Design a fixed pivot pin for the trip latch of a circuit breaker. Each breaker takes two, one for the latch and one for the catch that props it, which makes 200,000 a year.

The pin spans a U-shaped steel frame with legs 1.2 mm thick and 23.7 mm apart inside. The holes in the legs can be sized to suit. It goes in from one side after latch and catch are in place, and must stay for life. The case leaves 1.1 mm beyond each leg.

Latch and catch turn on the pin in 3.1 mm holes. The catch is 23.4 mm wide, so the frame must not be drawn together. The latch's legs are centred 9.75 mm either side of the middle and load the pin with an estimated 43 N in total, still to be tested.

Riveting is permanent and flat enough for the 1.1 mm beside the frame, but on a plain pin it would pull the legs together. The catch has only 0.15 mm a side and would jam.

So the pin is stepped. A 4.4 mm head, 0.8 mm thick, bears on the outside of one leg. The 3 mm shank is 23.7 + 1.2 = 24.9 mm long: it passes that leg and ends in a shoulder against the inside of the other. A 2.2 mm tail goes through the second leg and is riveted to a 3.6 mm head, also 0.8 mm thick. The riveting force stays between shoulder and rivet head.

Each latch leg brings 21.5 N at 2.1 mm from the frame, or 45 N·mm, which bends the shank at only 17 MPa.

Cold heading forms head and steps from wire without cutting, which suits 200,000 a year. The steel is left soft enough to rivet and is zinc-plated.

The part in build123d (millimetres):

```python
"""Frame pin, drawn as riveted. It is headed and fitted with a straight 2.2 mm tail, about 3.4 mm long."""

from build123d import *

T = 1.2  # strip of frame, yoke, links, carriers, latch and catch
PIN = 3
STOUT_PIN = 4
TAILS, HEAD_OVER, HEAD_T = {PIN: 2.2, STOUT_PIN: 3}, 1.4, 0.8  # tail diameter for each shank, what a head adds to the diameter it is formed on, and head thickness
FRAME_IN = 11.85
YOKE_IN = 10.5
CARRIER_IN = 3.55
MAGNET_T = 1.5
MAGNET_IN = 10.75
CUT = Mode.SUBTRACT


def disc(centre, d):
    return Pos(Vector(centre)) * Face(Wire.make_circle(d / 2))


def upright(face, start, end, mode=Mode.ADD, draft=0):
    """Extrudes a plan outline from one height to another, narrowing by the draft."""
    way = (0, 0, end - start)
    prism = Solid.extrude((Pos(0, 0, start) * face).face(), way)
    if draft:
        prism = prism.draft(prism.faces().sort_by(Axis.Z)[1:-1], Plane((0, 0, start), z_dir=way), draft)
    add(prism, mode=mode)


def tail_steps(d, t=T):
    return [(TAILS[d], t), (TAILS[d] + HEAD_OVER, HEAD_T)]


PINS = {"frame": (PIN, FRAME_IN, T), "cradle": (STOUT_PIN, FRAME_IN, T), "reset": (PIN, YOKE_IN, T),
        "arm": (PIN, CARRIER_IN, T), "armature": (PIN, MAGNET_IN, MAGNET_T)}  # diameter, and half width and strip of the U it spans
PIN_STEPS = {name: [(d + HEAD_OVER, HEAD_T), (d, 2 * half + t), *tail_steps(d, t)] for name, (d, half, t) in PINS.items()}
steps = PIN_STEPS["frame"]
bore = None

z = 0
with BuildPart() as piece:
    for d, length in steps:
        upright(disc((0, 0), d), z, z + length)
        z += length
    if bore:
        upright(disc((0, 0), bore[0]), z, z - bore[1], CUT)

result = piece.part
```
